- Moves at least 14 m³/h of filtered pool water through a robot's outlet duct.
- Motor: 2,800 rpm, 0.25 N m, 0.3 N m at peak. Seen from the motor it turns clockwise and pushes the water away from it.
- Shaft: 8 mm, with one flat 3 mm from the axis, and an M4 thread in its end.
- Duct: 80 mm bore round the propeller, narrowing to 79 mm at the outlet.
- For service it must come off the shaft and out through the outlet.
- Fine sand passes the filter.
- 30,000 a year.

Coming out through a 79 mm opening limits the diameter. I take 77.6 mm, which leaves 0.7 mm all round at the outlet and about 1.2 mm at the running position.

With a 24 mm hub, the blades sweep 4,280 mm². A 30 mm pitch at 2,800 rpm gives 1.4 m/s, or 21.6 m³/h without slip. A third may be lost before the flow falls to 14.

Four left-handed blades suit the direction of turning. Each covers 72 degrees, so 18 degrees stay open between neighbours. Seen along the axis no blade hides another, and a two-part mould releases them without slides. The blades are 1.8 mm thick along the axis and bevelled at both edges.

Glass-filled polypropylene stays stiff and keeps its size in water. The hub is hollow, with a keyed bore about 7 mm long. At 0.3 N m the flat presses with roughly 170 N, about 10 MPa on average. An M4 screw through the nose holds it on.

The part in CadQuery (millimetres):

```python
"""Propeller. Z is the shaft's axis and runs from the outlet toward the motor; the nose lies at z = 43."""

import math
import cadquery as cq

WALL = 3
SHAFT_D = 8
SHAFT_FLAT = 3
D_LEAD = 0.4  # the lead-in chamfer


def oblong(x0, x1, y0, y1):
    return [(x0, y0), (x1, y0), (x1, y1), (x0, y1)]


def turned(corners):
    """An outline (radius, z) revolved about Z."""
    return cq.Workplane("XZ").polyline(corners).close().revolve(360, (0, 0, 0), (0, 1, 0))


def d_hole(start, end, d):
    """The bore with a flat that keys a hub on an 8 mm shaft, open toward +Z with a lead-in chamfer at start."""
    hole = turned([
        (0, start + 0.5),
        (d / 2 + D_LEAD, start + 0.5),
        (d / 2 + D_LEAD, start),
        (d / 2, start - D_LEAD),
        (d / 2, end),
        (0, end),
    ])
    flat = SHAFT_FLAT + (d - SHAFT_D) / 2
    key = (
        cq.Workplane("XY")
        .box(d, 2 * d, start - D_LEAD - (end - 1), centered=(False, True, False))
        .translate((flat, 0, end - 1))
    )
    return hole.cut(key)


PROPELLER_Z, PROPELLER_R, PROPELLER_HUB, PROPELLER_BLADES, PROPELLER_PITCH, BLADE_ARC, BLADE_T = (43, 60), 38.8, 24, 4, 30, 72, 1.8


def screwed(section, start, end):
    """A section (radius, z) swept from one angle to another along the propeller's left-handed helix."""
    rise = PROPELLER_PITCH / 360
    path = cq.Wire.makeHelix(PROPELLER_PITCH, rise * (end - start), PROPELLER_R)
    return (
        cq.Workplane("XZ")
        .polyline(section)
        .close()
        .sweep(path, isFrenet=True)
        .rotate((0, 0, 0), (0, 0, 1), start)
        .translate((0, 0, rise * start))
        .mirror("XZ")
    )


BLADE_Z, BLADE_GAP, BLADE_EDGE = PROPELLER_Z[0] + 5, 360 / PROPELLER_BLADES - BLADE_ARC, 0.8  # both edges are bevelled down to this

(nose, back), r = PROPELLER_Z, PROPELLER_HUB / 2

# under each blade the hub is drafted toward the nose, above it toward the back
root = screwed(
    oblong(r - 1, r + 2, BLADE_Z - 14, BLADE_Z + BLADE_T / 2),
    -BLADE_GAP / 2 + 1,
    BLADE_ARC + BLADE_GAP / 2 - 1,
).intersect(turned([(r - 2, BLADE_Z - 3), (r + 0.1, BLADE_Z - 1), (r + 0.26, back), (r - 2, back)]))

bevel_start = BLADE_Z + BLADE_T - BLADE_EDGE
bevel_end = BLADE_Z + PROPELLER_PITCH * BLADE_ARC / 360 + BLADE_EDGE
bevels = (
    cq.Workplane("XY")
    .workplane(offset=bevel_start)
    .circle(1.5 * PROPELLER_R)
    .extrude(bevel_end - bevel_start)
)
blade = screwed(oblong(r - 2, PROPELLER_R, BLADE_Z, BLADE_Z + BLADE_T), 0, BLADE_ARC).intersect(bevels)

propeller = (
    turned([(0, nose), (r - 2, nose), (r, BLADE_Z - 1), (r - 0.2, back), (0, back)])
    .edges("<Z")
    .fillet(3)
)
for part in (root, blade):
    for k in range(PROPELLER_BLADES):
        propeller = propeller.union(part.rotate((0, 0, 0), (0, 0, 1), 360 * k / PROPELLER_BLADES))

pocket = turned([(6.7, back + 1), (r - 2.4, back + 1), (r - 3.2, nose + 3.4), (7, nose + 3.4)])

seat = nose + WALL + 7
entry_r = (SHAFT_D + 1) / 2
entry = turned([
    (0, seat),
    (entry_r, seat),
    (entry_r + (back + 1 - seat) * math.tan(math.radians(1)), back + 1),
    (0, back + 1),
])
screw_hole = cq.Workplane("XY").workplane(offset=nose - 1).circle(4.4 / 2).extrude(5)

result = (
    propeller
    .cut(pocket)
    .cut(entry)
    .cut(d_hole(seat, nose + WALL, SHAFT_D + 0.04))
    .cut(screw_hole)
)
```
